This is the standing part of a telescopic camera column. It holds the guide rails for the first moving stage and houses the lifting screw.

Datum: centre of its foot on the base plate; x to the rear, z up.

- Base plate: 6.6 mm holes at x = ±15 and ±44, y = ±44.45; 6 mm dowels at (0, ±44.45), standing 10 mm proud.
- Three rails, 20 mm wide and 480 mm long, start at z = 13.5. Their seats lie 50 mm from the axis: one at the rear, y = 0, two at the front, y = ±35. M5 screws, 60 mm pitch, the first 25 mm from the rail's end.
- Inside: a bearing block 70 x 72 x 39 mm, and above it a moving 50 mm tube.
- A belt 44.6 mm wide leaves to the rear at z = 2.5 to 11.5.
- Outside: 25 mm cylinders at (-64.5, 0) and (64.5, ±40).
- The moving head comes down to z = 495.
- Load: 650 N m at the foot. 40 a year.

A square tube gives flat backing for rails on opposite faces and leaves the middle free for the screw. I take 6061-T6 tube, 101.6 mm square with a 12.7 mm wall, sawn and milled to 488 mm. It clears the cylinders by 1.2 mm, and its 76.2 mm inside clears the bearing block.

Strength is no issue: even at the belt's notch, 650,000 / 78,000 mm³ = 8 MPa. The wall is there for threads. M6 holes in its end keep at least 3 mm of metal on each side, and the rails' M5 x 16 screws get 9 mm of thread.

The seats are 0.8 mm deep and 20.1 mm wide over the full length, so milling, not the drawn surface, sets the rails straight. A notch 52 x 14 mm with 6 mm corners passes the belt with 3.7 mm at each side, 2.5 mm above and 1.8 mm at the corners. Two 6.1 mm holes drop over the dowels before the eight foot screws go in.

CAD program (CadQuery, mm):

```python
"""Fixed mast."""

import cadquery as cq

UNC = 9.525  # 3/8-16 UNC, the ISO 1222 camera screw
PITCH = {3: 0.5, 4: 0.7, 5: 0.8, 6: 1, 8: 1.25, 10: 1.5, UNC: 25.4 / 16}
CORE = {3: 2.5, 4: 3.3, 5: 4.2, 6: 5, 8: 6.8, 10: 8.5, UNC: 8}


def both_sides(points):
    return [(x, side * y) for x, y in points for side in (1, -1)]


FLOOR_Z, PLATE = 10, 10  # base plate: its underside above the studio floor, and its thickness
FLOOR_TOP = FLOOR_Z + PLATE
DOWEL = (6, 20)
DOWEL_SEAT = 6.1
RAIL = (480, 20, 15.5)
RAIL_SEAT = 20.1
RAIL_HOLES = [(0, 25 + 60 * k) for k in range(8)]
FIXED_RAILS, FIXED_RAIL_X, FIXED_RAIL_Z = {1: (0,), -1: (-35, 35)}, 50, 33.5  # their y on the rear (1) and the front (-1) face
MAST, MAST_WALL, MAST_TOP, BELT_NOTCH = 101.6, 12.7, 508, (52, 14, 6)  # square tube, 4 x 1/2 inch
MAST_SCREWS, MAST_DOWELS = both_sides([(x, (MAST - MAST_WALL) / 2) for x in (-44, -15, 15, 44)]), both_sides([(0, (MAST - MAST_WALL) / 2)])


def cut_from_below(body, profile, points):
    """Revolves the profile into a hole and cuts it up into the foot at each point."""
    tool = cq.Workplane("XZ").polyline(profile).close().revolve(360, (0, 0), (0, 1))
    for x, y in points:
        body = body.cut(tool.translate((x, y, FLOOR_TOP)))
    return body


def drill_blind(body, diameter, points, depth):
    return cut_from_below(body, [(0, 0), (diameter / 2, 0), (diameter / 2, depth), (0, depth + 0.3 * diameter)], points)


def tap_blind(body, size, points, depth):
    """A thread of that depth in a hole drilled three pitches deeper."""
    core, end = CORE[size] / 2, depth + 3 * PITCH[size]
    return cut_from_below(body, [(0, 0), (size / 2, 0), (size / 2, depth), (core, depth), (core, end), (0, end + 0.6 * core)], points)


def seat_rails(body, rails, x, z, wall):
    for side, ys in rails.items():
        for y in ys:
            seat = cq.Workplane("XY").box(wall, RAIL_SEAT, RAIL[0] + 40).translate((side * (x + wall / 2), y, z + RAIL[0] / 2))
            holes = cq.Workplane("YZ", origin=(side * x, y, z)).pushPoints(RAIL_HOLES).circle(5 / 2).extrude(-side * wall)
            body = body.cut(seat).cut(holes)
    return body


def make_fixed_mast():
    """Backs the first moving stage's rails, all but their top 5.5 mm, and houses the lifting screw. Its foot is at z = 20, not 0: heights here are from the studio floor."""
    width, height, corner = BELT_NOTCH
    mast = (
        cq.Workplane("XY", origin=(0, 0, FLOOR_TOP))
        .rect(MAST, MAST)
        .rect(MAST - 2 * MAST_WALL, MAST - 2 * MAST_WALL)
        .extrude(MAST_TOP - FLOOR_TOP)
    )
    mast = seat_rails(mast, FIXED_RAILS, FIXED_RAIL_X, FIXED_RAIL_Z, MAST_WALL)
    notch = (
        cq.Workplane("YZ", origin=(MAST / 2, 0, FLOOR_TOP))
        .rect(width, 2 * height)
        .extrude(-MAST_WALL)
        .edges("|X")
        .fillet(corner)
    )
    mast = mast.cut(notch)
    mast = tap_blind(mast, 6, MAST_SCREWS, 17)
    return drill_blind(mast, DOWEL_SEAT, MAST_DOWELS, DOWEL[1] / 2 + 1)


result = make_fixed_mast()
```
